Fixed case of a robot joint reducer. Heights run from its output-side end face.

- Forty loose steel pins, 6 x 19.8 mm, evenly on a 128 mm circle between heights 25 and 45. Each presses with up to 1.0 kN over 9.3 mm. They enter from the motor side.
- Discs inside the pins sweep 127.2 mm.
- Two steel bearing rings, 146.04 x 11 mm, pressed against faces at 25 and 45.
- Lip seal, 155 mm outside, heights 2 to 10.
- Robot: 160 mm bores for h7 fits at both ends; faces bear at 23.5 and 46; sixteen M8 screws on a 175 mm circle, the first at 11.25 degrees. The case must be jacked out of its fit.
- A 155 x 3 mm O-ring seals the motor-end fit.
- Peak torque 1,029 N m; tilting 3,340 N m; case up to 60 °C.
- 6,000 a year.

The rings must stay tight at 60 °C. Aluminium would outgrow them by 0.064 mm, more than the 0.04 mm press, so the case is ductile iron. It is sand cast, turned and drilled.

The pins lie in half-round grooves, 6.002 mm wide, in a band bored to 127.6 mm. That clears the discs by 0.2 mm a side. A pin bears on its groove with 1,000 / (6 x 9.3) = 18 MPa.

Both ring seats are wider than the band, so the grooves are open at both ends and one broach sizes them all. The seats are then ground true to them. The grooves' upper mouths are chamfered 0.5 mm to lead the pins in.

Behind the ring seats 7 mm of wall remains, and 4.6 mm at the O-ring groove. The 190 mm flange has 9 mm screw holes, two opposite M8 jacking threads and one further 9 mm hole.

The model, in CadQuery:

```python
"""Housing."""

import cadquery as cq
from math import cos, radians, sin, tan

PIN_COUNT = 40
PIN_CIRCLE_D = 128
PIN_D = 6  # picked in classes of 0.002 to set the mesh
GROOVE_PLAY = 0.002  # round a pin
BAND_WIDTH = 20
CHAMFER = 0.5
EDGE_BREAK = 0.3
RELIEF_WIDTH = 2
RELIEF_DEPTH = 0.3
RING_D = 146
HOUSING_HEIGHT = 56
SPIGOT_D = 160  # h7
SPIGOT_LENGTH = 23.5
SPIGOT_RELIEF_WIDTH = 3
SPIGOT_UNDERCUT_WIDTH = 2
SPIGOT_UNDERCUT_DEPTH = 0.1
FLANGE_D = 190
FLANGE_THICKNESS = 22.5
SEAL_BORE_D = 155
SEAL_BORE_DEPTH = 10
SEAL_BORE_LEAD = 1.5  # long, for the seal's rubber skin
SEAL_BORE_LEAD_ANGLE = 20
BAND_START = 25
BAND_BORE_D = 127.6
BOLT_CIRCLE_D = 175
BOLT_COUNT = 16
BOLT_HOLE_D = 9  # ISO 273 for M8
JACK_THREAD_D = 8  # the second jacking thread lies opposite the first
INDEX_HOLE_ANGLE = 360 / BOLT_COUNT
ORING_GROOVE_WIDTH = 4
ORING_GROOVE_DEPTH = 2.4
ORING_LAND = 3
ORING_HEIGHT = HOUSING_HEIGHT - ORING_LAND - ORING_GROOVE_WIDTH / 2


def polar(radius, angle):
    return radius * cos(radians(angle)), radius * sin(radians(angle))


BOLT_PLACES = [polar(BOLT_CIRCLE_D / 2, (k + 0.5) * 360 / BOLT_COUNT) for k in range(BOLT_COUNT)] + [polar(BOLT_CIRCLE_D / 2, INDEX_HOLE_ANGLE)]
JACK_PLACES = [polar(BOLT_CIRCLE_D / 2, angle) for angle in (0, 180)]
PIN_PLACES = [polar(PIN_CIRCLE_D / 2, k * 360 / PIN_COUNT) for k in range(PIN_COUNT)]

flange_top = SPIGOT_LENGTH + FLANGE_THICKNESS
band_top = BAND_START + BAND_WIDTH
spigot, flange, seat, seal, band = SPIGOT_D / 2, FLANGE_D / 2, RING_D / 2, SEAL_BORE_D / 2, BAND_BORE_D / 2
seal_mouth = seal + SEAL_BORE_LEAD * tan(radians(SEAL_BORE_LEAD_ANGLE))
groove = (PIN_D + GROOVE_PLAY) / 2

section = [
    (seal_mouth, 0),
    (spigot - CHAMFER, 0),
    (spigot, CHAMFER),
    # The relief at the spigot's root runs on into the flange's face
    (spigot, SPIGOT_LENGTH - SPIGOT_RELIEF_WIDTH),
    (spigot - RELIEF_DEPTH, SPIGOT_LENGTH - SPIGOT_RELIEF_WIDTH),
    (spigot - RELIEF_DEPTH, SPIGOT_LENGTH + SPIGOT_UNDERCUT_DEPTH),
    (spigot + SPIGOT_UNDERCUT_WIDTH, SPIGOT_LENGTH),
    (flange - CHAMFER, SPIGOT_LENGTH),
    (flange, SPIGOT_LENGTH + CHAMFER),
    (flange, flange_top - CHAMFER),
    (flange - CHAMFER, flange_top),
    (spigot, flange_top),
    (spigot, ORING_HEIGHT - ORING_GROOVE_WIDTH / 2),
    (spigot - ORING_GROOVE_DEPTH, ORING_HEIGHT - ORING_GROOVE_WIDTH / 2),
    (spigot - ORING_GROOVE_DEPTH, ORING_HEIGHT + ORING_GROOVE_WIDTH / 2),
    (spigot, ORING_HEIGHT + ORING_GROOVE_WIDTH / 2),
    (spigot, HOUSING_HEIGHT - CHAMFER),
    (spigot - CHAMFER, HOUSING_HEIGHT),
    (seat + CHAMFER, HOUSING_HEIGHT),
    (seat, HOUSING_HEIGHT - CHAMFER),
    # Reliefs at the bearing seats, without their undercut in the face
    (seat, band_top + RELIEF_WIDTH),
    (seat + RELIEF_DEPTH, band_top + RELIEF_WIDTH),
    (seat + RELIEF_DEPTH, band_top),
    (band + EDGE_BREAK, band_top),
    (band, band_top - EDGE_BREAK),
    (band, BAND_START + EDGE_BREAK),
    (band + EDGE_BREAK, BAND_START),
    (seat + RELIEF_DEPTH, BAND_START),
    (seat + RELIEF_DEPTH, BAND_START - RELIEF_WIDTH),
    (seat, BAND_START - RELIEF_WIDTH),
    (seat, SEAL_BORE_DEPTH + CHAMFER),
    (seat + CHAMFER, SEAL_BORE_DEPTH),
    (seal, SEAL_BORE_DEPTH),
    (seal, SEAL_BORE_LEAD),
]
housing = cq.Workplane("XZ").polyline(section).close().revolve(360, (0, 0, 0), (0, 1, 0))

# All grooves are sized by one broach, not form-ground, and the bearing seats are ground true to them
grooves = cq.Workplane("XY", origin=(0, 0, BAND_START)).pushPoints(PIN_PLACES).circle(groove).extrude(BAND_WIDTH)
housing = housing.cut(grooves)

# The pins go in from the motor side
lead = cq.Solid.makeCone(groove - CHAMFER, groove + CHAMFER, 2 * CHAMFER)
leads = (
    cq.Workplane("XY", origin=(0, 0, band_top - 2 * CHAMFER))
    .pushPoints(PIN_PLACES)
    .eachpoint(lambda loc: lead.moved(loc), True)
)
housing = housing.cut(leads)

holes = (
    cq.Workplane("XY", origin=(0, 0, SPIGOT_LENGTH))
    .pushPoints(BOLT_PLACES)
    .circle(BOLT_HOLE_D / 2)
    .pushPoints(JACK_PLACES)
    .circle(JACK_THREAD_D / 2)
    .extrude(FLANGE_THICKNESS)
)
housing = housing.cut(holes)
housing = (
    housing.edges("%CIRCLE")
    .filter(lambda edge: abs(edge.Center().z - SPIGOT_LENGTH) < 0.001 and edge.radius() < BOLT_HOLE_D)
    .chamfer(EDGE_BREAK)
)

result = housing
```
